Under each door of an open shuttle hangs a loop that keeps passengers' legs in. It is made as two alike halves, and this is one of them. Heights are above the road, lengths from the door's middle.
- The halves meet end to end at the middle, with axes at heights of 742 and 400. An upright 30 mm bar joins top and bottom there.
- The loop hangs from above on one 25 mm stub for each half, 480 from the middle.
- Cabin wall: 785 from the middle at a height of 385, leaning away 20 degrees up to a height of 538, and curving further away above that on a 300 mm radius. The loop should follow it, some 100 mm off.
- The floor lies at 347.
- Load: 0.5 kN outward on the lower run.
- Rain and shoes.
- 80 a year.

Shoes would soon scuff a painted tube, so this is bare 304, 30 x 1.5 mm, bent over a mandrel and passivated.

The half is a flat bend with two corners. The top run aims at 815 mm from the middle and the lower one at 665, and the side between them slopes about as the cabin wall does. It stays about 90 to 100 mm from it. Both corners have a 60 mm radius, twice the tube's diameter, so one bending tool makes them. The lower run clears the floor by 38 mm.

With 0.5 kN on the lower run, the top run bends between the stubs, 960 mm apart, with 120 N m. That is 132 MPa, or about 155 with the twist, under the steel's proof stress of some 200.

Both ends are cut square. Turned over, the same piece makes the other half.

CAD program (CadQuery, mm):

```python
"""Guard half."""

import math

import cadquery as cq

LIGHT_WALL = 1.5
GUARD_TOP = 742
GUARD_BOTTOM = 400
GUARD_TOP_Y = 815
GUARD_BOTTOM_Y = 665
GUARD_D = 30
GUARD_BEND = 60


def guard_path():
    """Half of the loop, drawn flat with y up."""
    lean = math.atan2(GUARD_TOP - GUARD_BOTTOM, GUARD_TOP_Y - GUARD_BOTTOM_Y)
    c, s = math.cos(lean), math.sin(lean)
    # from each corner to the ends of its bend
    top = GUARD_BEND / math.tan(lean / 2)
    bottom = GUARD_BEND * math.tan(lean / 2)
    return (
        cq.Workplane("XY")
        .moveTo(0, GUARD_TOP)
        .lineTo(GUARD_TOP_Y - top, GUARD_TOP)
        .tangentArcPoint((GUARD_TOP_Y - top * c, GUARD_TOP - top * s), relative=False)
        .lineTo(GUARD_BOTTOM_Y + bottom * c, GUARD_BOTTOM + bottom * s)
        .tangentArcPoint((GUARD_BOTTOM_Y - bottom, GUARD_BOTTOM), relative=False)
        .lineTo(0, GUARD_BOTTOM)
        .wire()
    )


path = guard_path()
d = GUARD_D
wall = LIGHT_WALL

result = (
    cq.Workplane("YZ", origin=(0, GUARD_TOP, 0))
    .circle(d / 2)
    .circle(d / 2 - wall)
    .sweep(path)
)
```
